This is the head of a drone arm: it carries one motor facing up and one facing down, back to back.

Datum is the midpoint between the motors, x outward along the arm, z along their common axis.

- Motor faces: at z = ±46 mm. Each motor has a 104 mm base, a 26 mm spigot standing 2 mm proud, and four M5 screws at x, y = ±16 mm.
- Through each face: phase leads at y = ±41 mm, 12 mm wide; cooling air in the ring of 41 mm radius; a hose and cables into the 16 mm hollow shaft.
- Arm: carbon tube, 50 mm outside, 46 mm inside, ending 24 mm from the datum and tilted 3.2° to x, rising inboard. It has an outer glass ply at its end, and two M4 inserts 56 mm from the datum, above and below.
- A foam cover in two halves needs fixing above and below the arm.

Together the motors pull up to 420 N; each gives up to 15 N m. Air and cables need open sides. It gets wet. 120,000 a year, four per aircraft. The arms need different roll angles about the tube.

Two decks have to stay parallel, yet air and cables must get between them. I cast a waisted lattice in A380: two 96 mm decks, a 76 mm waist, and large windows that open sideways. The windows taper along the die's pull, so the die halves form them. One slide forms the tube socket.

- **Socket:** 57 mm outside, bored to 50.3 mm over 40 mm, which leaves 0.15 mm of epoxy all round. Glass beads in the epoxy keep the casting off the tube. Two screws into the tube's inserts pin the bond. The inserts sit at each arm's own roll angle, and the bonding fixture trims it within the play of the 4.5 mm screw holes, so one casting suits every arm.
- **Decks:** cast with stock and milled to 92 mm apart. Each has a 26 mm pilot, a 20 mm way into the shaft, two 12 mm lead holes and eight 11 mm air holes. At full length, the ribs below would block over half of each of the four air holes next to the lead holes, and a deck would open only about 5.7 holes' area. So these ribs end at y = ±30 mm over the first 4 mm below the deck. Each gap lets in air from the side through 4 × 15 = 60 mm², more than the 53 mm² of hole that the rib would cover. It opens outward, so the die halves form it too.
- **Covers:** four M4 bosses at y = ±42 mm.

Thrust at the socket's mouth gives only 420 × 0.064 = 27 N m, so openness, not strength, shapes the part. Paint protects the outside; in the socket, the glass beads and the tube's glass ply keep the carbon from corroding the aluminium.

CAD program (CadQuery, mm):

```python
"""Motor mount."""

import math
import cadquery as cq

SIDES = (1, -1)
POD_LEAN = 3.2
TUBE_D = 50
TUBE_SHORT = 24
SOCKET_D = 57
SOCKET_BORE = 50.3
MOUNT_END = 64
CABLE_WAY = 42
MOUNT_SCREW_X = 56
SOCKET_SEAT = 30
DECK, DECK_D, WAIST_D = 46, 96, 76
COVER_SCREW = (-24, 29)
COVER_BOSS = 42
BASE_SCREW = 16
LEAD_R = 41
LEAD_HOLE = 12
AIR_HOLES, AIR_HOLE = [s * a for s in SIDES for a in (36, 62, 118, 144)], 11  # bearings of the inlets through deck and base
SHAFT_D = 20
SHAFT_FLANGE = 26
PITCH = {2.5: 0.45, 3: 0.5, 4: 0.7, 5: 0.8, 6: 1, 8: 1.25, 10: 1.5}


def tan(angle):
    return math.tan(math.radians(angle))


def rect(x0, x1, y0, y1):
    return [(x0, y0), (x1, y0), (x1, y1), (x0, y1)]


def about_x(half):
    """An outline from its half on one side of the x axis."""
    return half + [(p[0], -p[1], *p[2:]) for p in half[::-1] if p[1]]


def corners(points):
    """Each corner of an outline, with its radius and the directions to its two neighbours."""
    spots = [cq.Vector(p[0], p[1]) for p in points]
    return [(b, p[2] if len(p) > 2 else 0, (a - b).normalized(), (c - b).normalized())
            for p, a, b, c in zip(points, spots[-1:] + spots, spots, spots[1:] + spots)]


def outline(points, offset):
    """The wire round corners (x, z) or (x, z, radius), at an offset from the XZ plane."""
    turns = []
    for at, r, u, v in corners(points):
        turn = [at]
        if r:
            half = u.getAngle(v) / 2
            run = r / math.tan(half)
            turn = [at + u * run, at + (u + v).normalized() * (r / math.sin(half) - r), at + v * run]
        turns.append([(p.x, p.y) for p in turn])
    path = cq.Workplane("XZ").workplane(offset=offset).moveTo(*turns[0][0])
    for i, turn in enumerate(turns):
        if i:
            path = path.lineTo(*turn[0])
        if len(turn) > 1:
            path = path.threePointArc(turn[1], turn[2])
    return path.close().val()


def inset(points, by):
    """The same outline, moved inward."""
    sense = math.copysign(1, sum(a[0] * b[1] - a[1] * b[0] for a, b in zip(points, points[1:] + points)))
    moved = []
    for at, r, u, v in corners(points):
        bend = sense * v.cross(u).z
        at = at + (u + v) * (by / bend)
        moved.append((at.x, at.y, max(r - by * math.copysign(1, bend), 0.3) if r else 0))
    return moved


def pad(points, y0, y1, draft):
    """An outline drawn out from y0 to y1 off the XZ plane, narrowing by the draft."""
    return cq.Solid.makeLoft([outline(points, y0), outline(inset(points, abs(y1 - y0) * tan(draft)), y1)], True)


def twin_pad(points, half, draft):
    """An outline drawn out both ways from a parting plane."""
    ends = inset(points, half * tan(draft))
    return cq.Solid.makeLoft([outline(ends, -half), outline(points, 0), outline(ends, half)], True)


def spun(profile):
    """A profile of (radius, z) corners, revolved about z."""
    return cq.Workplane("XZ").polyline(profile).close().revolve(360, (0, 0, 0), (0, 1, 0))


def drilled(d, depth):
    """A plain hole with its drill point."""
    return spun([(0, -0.5), (d / 2, -0.5), (d / 2, depth), (0, depth + 0.3 * d)])


def tapped(size, depth):
    """A tapped hole with its drill point; the thread stands at its major diameter."""
    r = round(size - PITCH[size], 2) / 2
    end = depth + 3 * PITCH[size]
    return spun([(0, -0.5), (size / 2, -0.5), (size / 2, depth), (r, depth), (r, end), (0, end + 0.6 * r)])


def holes(plane, spots, hole):
    return cq.Workplane(plane).pushPoints(spots).eachpoint(lambda loc: hole.val().moved(loc), True)


def sleeve(tool):
    """From the datum, z runs inboard along the arm tube, x upward."""
    return tool.rotate((0, 0, 0), (0, 1, 0), POD_LEAN - 90)


def socket_core(start, end):
    """The tapered core that leaves stock in a tube socket, and forms the cable way behind it."""
    mouth = SOCKET_BORE / 2 - 0.4
    return spun([(0, start - 6), (CABLE_WAY / 2 - 0.4, start - 6), (CABLE_WAY / 2, start + 0.4),
                 (mouth - (end - start) * tan(1.3), start + 0.4), (mouth, end), (0, end)])


def socket_bore(start, end):
    r = SOCKET_BORE / 2
    return spun([(0, start), (r, start), (r, end - 0.6), (r + 0.6, end), (0, end)])


def socket_sleeve(start, end, screw):
    """A tube socket as cast, with a seat above and below for the screws that pin the bond."""
    socket = cq.Workplane("XY", origin=(0, 0, start)).circle(SOCKET_D / 2).extrude(end - start)
    foot = TUBE_D / 2 - 1
    height = SOCKET_SEAT - foot
    for s in SIDES:
        socket = socket.union(cq.Solid.makeCone(6, 6 - height * tan(10), height, cq.Vector(s * foot, 0, screw), cq.Vector(s, 0, 0)))
    return socket


def mount_casting():
    """A waisted lattice between two motor decks, open at the sides for the cables and for the motors' air."""
    top = DECK + 1.2
    mount = spun(about_x([(WAIST_D / 2, 12), (DECK_D / 2, DECK - 6), (DECK_D / 2, top + 1), (0, top + 1)]))
    crown = about_x([(50, top - 0.8), (0, top), (-50, top - 0.8)])
    mount = mount.intersect(cq.Workplane("YZ").polyline(crown).close().extrude(60, both=True))
    mount = mount.cut(twin_pad(about_x([(60, 39), (48, 39, 2), (25, 11, 6)]), 50, -1))
    mount = mount.cut(twin_pad(about_x([(-25.5, 27, 3), (-44, 40, 2), (-60, 40)]), 50, -1))
    mount = mount.union(sleeve(socket_sleeve(TUBE_SHORT - 3, MOUNT_END, MOUNT_SCREW_X)))
    for s in SIDES:
        mount = mount.cut(twin_pad([(23.5, s * 19, 1.5), (41.5, s * 41.5, 1.5), (20.3, s * 41.5, 1)], 50, -1))
        mount = mount.cut(twin_pad([(-20.3, s * 35.6, 1.5), (-28, s * 34, 1.5), (-39, s * 41.5, 1.5), (-20.3, s * 41.5, 1)], 50, -1))
        boss = (
            cq.Workplane("XY", origin=(COVER_SCREW[0], 0, s * COVER_SCREW[1]))
            .polyline([(0, -COVER_BOSS), (4.2, -COVER_BOSS), (5, 0), (4.2, COVER_BOSS), (0, COVER_BOSS)])
            .close()
            .revolve(360, (0, 0, 0), (0, 1, 0))
        )
        mount = mount.union(boss)
    mount = mount.cut(twin_pad(about_x([(18.5, 12, 6), (17, 30, 3), (11.7, 35, 2), (11.7, 41.5, 1),
                                        (-11.7, 41.5, 1), (-11.7, 35, 2), (-19.3, 32, 2)]), 50, -1))
    for s in SIDES:  # below each deck, the ribs beside the middle window end short of the air holes
        for k in SIDES:
            mount = mount.cut(pad(rect(-24, 24, *sorted((s * 37.5, s * 41.5))), k * 30, k * 50, -1))
    return mount.cut(sleeve(socket_core(TUBE_SHORT, MOUNT_END)))


BASE_SCREWS = [(a * BASE_SCREW, b * BASE_SCREW) for a in SIDES for b in SIDES]
LEADS = [(0, k * LEAD_R) for k in SIDES]
AIR = [(LEAD_R * math.cos(math.radians(a)), LEAD_R * math.sin(math.radians(a))) for a in AIR_HOLES]

mount = mount_casting().intersect(cq.Workplane("XY").box(200, 200, 2 * DECK))
mount = mount.cut(sleeve(socket_bore(TUBE_SHORT, MOUNT_END)))
for s in SIDES:
    # pilot for the shaft's flange, and the way into the hollow shaft
    face = cq.Workplane("XY", origin=(0, 0, s * DECK))
    mount = mount.cut(face.circle(SHAFT_FLANGE / 2).extrude(-s * 2.2))
    face = cq.Workplane("XY", origin=(0, 0, s * DECK))
    mount = mount.cut(face.circle(SHAFT_D / 2).extrude(-s * 8))

    deck = cq.Plane(origin=(0, 0, s * DECK), xDir=(1, 0, 0), normal=(0, 0, -s))
    mount = mount.cut(holes(deck, BASE_SCREWS, tapped(5, 10)))
    mount = mount.cut(holes(deck, LEADS, drilled(LEAD_HOLE, 7)))
    mount = mount.cut(holes(deck, AIR, drilled(AIR_HOLE, 6)))

    cover = cq.Plane(origin=(COVER_SCREW[0], s * COVER_BOSS, 0), xDir=(1, 0, 0), normal=(0, -s, 0))
    mount = mount.cut(holes(cover, [(0, k * COVER_SCREW[1]) for k in SIDES], tapped(4, 8)))

    seat = cq.Plane(origin=(s * SOCKET_SEAT, 0, MOUNT_SCREW_X), xDir=(0, 0, 1), normal=(-s, 0, 0))
    mount = mount.cut(sleeve(holes(seat, [(0, 0)], drilled(4.5, 8))))

result = mount
```
